- Locates the battery on the floor plate of an indoor delivery robot; 300 a year.
- Datum: centre of the battery's footprint, on the plate; x forward, mm.
- Battery: 320 x 150 x 122, 9 kg, on a 2 mm rubber pad. It is lowered in from above and lifted out the same way.
- M4 threads in the plate at (±172, ±60). Upright spacers, 7 across flats, stand on the tray at the same four points and later carry the hold-down.
- Room: other units' mounts at y ±84, a step in the plate at x −185, and a sensor from x 172 on, within y ±29.
- Hard stops of the empty robot reach 5.2 m/s², which makes 47 N on the battery in any level direction.

47 N is little, so the tray only has to guide the battery in and keep it from creeping. Galvanised DX51D of 1.5 mm, laser-cut and folded, is enough and needs no paint.

The long sides fold up by 30 mm and stand 152 mm apart inside, 1 mm clear of the battery on each side. At each end a lip 84 mm wide and 16 mm high stops it, again with 1 mm of play. The lips are kept to the middle because the corners have another job: the floor runs on beside them as ears, out to x ±180, with a 4.5 mm hole in each. A spacer's stud goes through the ear into the plate, so the same four points fix the tray and carry the hold-down.

The middle of the front end finishes at x 162.5, short of the sensor, and the ears pass on either side of it. Overall the tray is 360 x 155 mm.

The part in CadQuery (millimetres):

```python
"""Battery tray."""

import cadquery as cq

BATTERY_L = 320
BATTERY_W = 150
TRAY_T = 1.5
TRAY_WALL = 30
STRAP_Y = 60
TRAY_HALF = BATTERY_W / 2 + 1 + TRAY_T
CLEAR = {3: 3.4, 4: 4.5, 5: 5.5, 6: 6.6, 8: 9}  # clearance holes

stop, lip = BATTERY_L / 2 + 1 + TRAY_T, 84
length = BATTERY_L + 40

# folded sheet: inside radius TRAY_T, outside radius 2 * TRAY_T
inside = (
    cq.Workplane("XY", origin=(0, 0, TRAY_T))
    .box(length, 2 * (TRAY_HALF - TRAY_T), TRAY_WALL - TRAY_T, centered=(True, True, False))
    .edges("|X and <Z")
    .fillet(TRAY_T)
)
tray = (
    cq.Workplane("XY")
    .box(length, 2 * TRAY_HALF, TRAY_WALL, centered=(True, True, False))
    .edges("|X and <Z")
    .fillet(2 * TRAY_T)
    .cut(inside)
)

# a lip at each end stops the battery; the ears beside it take the spacers
notches = cq.Workplane("XY").pushPoints([(stop + 15, 0), (-stop - 15, 0)]).box(42, lip + 4, 4 * TRAY_T)
lip_inside = (
    cq.Workplane("XY", origin=(stop - 6, 0, TRAY_T))
    .box(6 - TRAY_T, lip, 16 - TRAY_T, centered=(False, True, False))
    .edges("|Y and >X and <Z")
    .fillet(TRAY_T)
)
end_lip = (
    cq.Workplane("XY", origin=(stop - 6, 0, 0))
    .box(6, lip, 16, centered=(False, True, False))
    .edges("|Y and >X and <Z")
    .fillet(2 * TRAY_T)
    .cut(lip_inside)
)
tray = tray.cut(notches).union(end_lip).union(end_lip.mirror("YZ"))

bolts = (
    cq.Workplane("XY")
    .rarray(BATTERY_L + 24, 2 * STRAP_Y, 2, 2)
    .circle(CLEAR[4] / 2)
    .extrude(2 * TRAY_T, both=True)
)

result = tray.cut(bolts)
```
